- Joins a bought swivel castor to the arm that carries it, under a 1400 kg warehouse robot.
- Datum: the castor's swivel axis and its top face.
- Castor: top plate 112 mm square, four M10 screws from below on a 92 mm square.
- Arm: an upright steel plate 15 mm thick, its middle 12.5 mm to one side of the axis. It comes in from its pivot 59 mm deep (58 mm at the two rear castors), narrows between 86 and 70 mm from the axis to 33 mm (32 mm at the rear), and ends in a tongue 38 mm from the axis. Beyond that it lies on top of this part.
- Load: 4.3 kN upward, up to 30 mm off the axis, dropping to about 0.7 kN on every trip.
- Way in, from below: a round opening of 170 mm about the axis, and a slot 46 mm wide, centred on the arm, toward the pivot.
- 800 a year.

The risk is fatigue where the weld to the arm ends. If it ended at the rear arm's 32 mm neck, 100 mm from the load, the arm would see 4300 x 100 / (15 x 32² / 6) = 168 MPa there. So the plate has a forked tail that reaches 98 mm from the axis, where that arm is 58 mm deep: 4300 x 128 / (15 x 58² / 6) = 65 MPa.

The tail is 35 mm wide. That gives the welds a ledge 10 mm wide on each side of the arm, and leaves 5.5 mm to each side in the 46 mm slot. R15 corners blend it into the plate. A 15.2 mm notch runs through the tail and 20 mm into the plate, and takes the arm's tongue.

The plate is 116 x 122 mm. Its R12 corners clear the round opening by 5.8 mm; square ones would leave 0.8 mm. It is laser-cut from 10 mm S355, so the M10 threads are one diameter long. They are tapped after welding.

CAD program (CadQuery, mm):

```python
"""Castor shelf."""

import cadquery as cq

CASTOR = (550, 280)
CASTOR_BOLTS = (92, 92)
SHELF, SHELF_T, SHELF_NOTCH = (116, 122), 10, 20
SHELF_TAIL = (40, 35)
SHELF_TAIL_R = 15
CARRIER_Y = 285
CARRIER_T = 15
ROCKER_Y = CARRIER_Y + CARRIER_T / 2
ARM_OFFSET = ROCKER_Y - CASTOR[1]
TAB_PLAY = 0.2


def make_castor_shelf():
    """Its forked tail reaches past the arm's neck, so that the weld ends where the arm is deep.
    7 mm fillets run along the arm and round the tail; the seam under the tongue is ground flush for the castor.
    The origin lies on the swivel axis at mid-thickness, 5 mm above the castor's top face."""
    notch, edge, (tail, width) = CARRIER_T + TAB_PLAY, -SHELF[0] / 2, SHELF_TAIL
    flanks = [ARM_OFFSET + s * width / 2 for s in (-1, 1)]
    roots = cq.selectors.BoxSelector(
        (edge - 1, flanks[0] - 1, -SHELF_T), (edge + 1, flanks[1] + 1, SHELF_T)
    )
    return (
        cq.Workplane("XY")
        .box(*SHELF, SHELF_T)
        .edges("|Z")
        .fillet(12)
        .union(cq.Workplane("XY").box(tail, width, SHELF_T).translate((edge - tail / 2, ARM_OFFSET, 0)))
        .edges("|Z")
        .edges(roots)
        .fillet(SHELF_TAIL_R)
        .faces(">Z")
        .workplane(origin=(0, 0, 0))
        .rect(*CASTOR_BOLTS, forConstruction=True)
        .vertices()
        .hole(10)
        .cut(
            cq.Workplane("XY")
            .moveTo(-SHELF[0], ARM_OFFSET - notch / 2)
            .rect(SHELF[0] + edge + SHELF_NOTCH + TAB_PLAY, notch, centered=False)
            .extrude(SHELF_T, both=True)
        )
    )


result = make_castor_shelf()
```
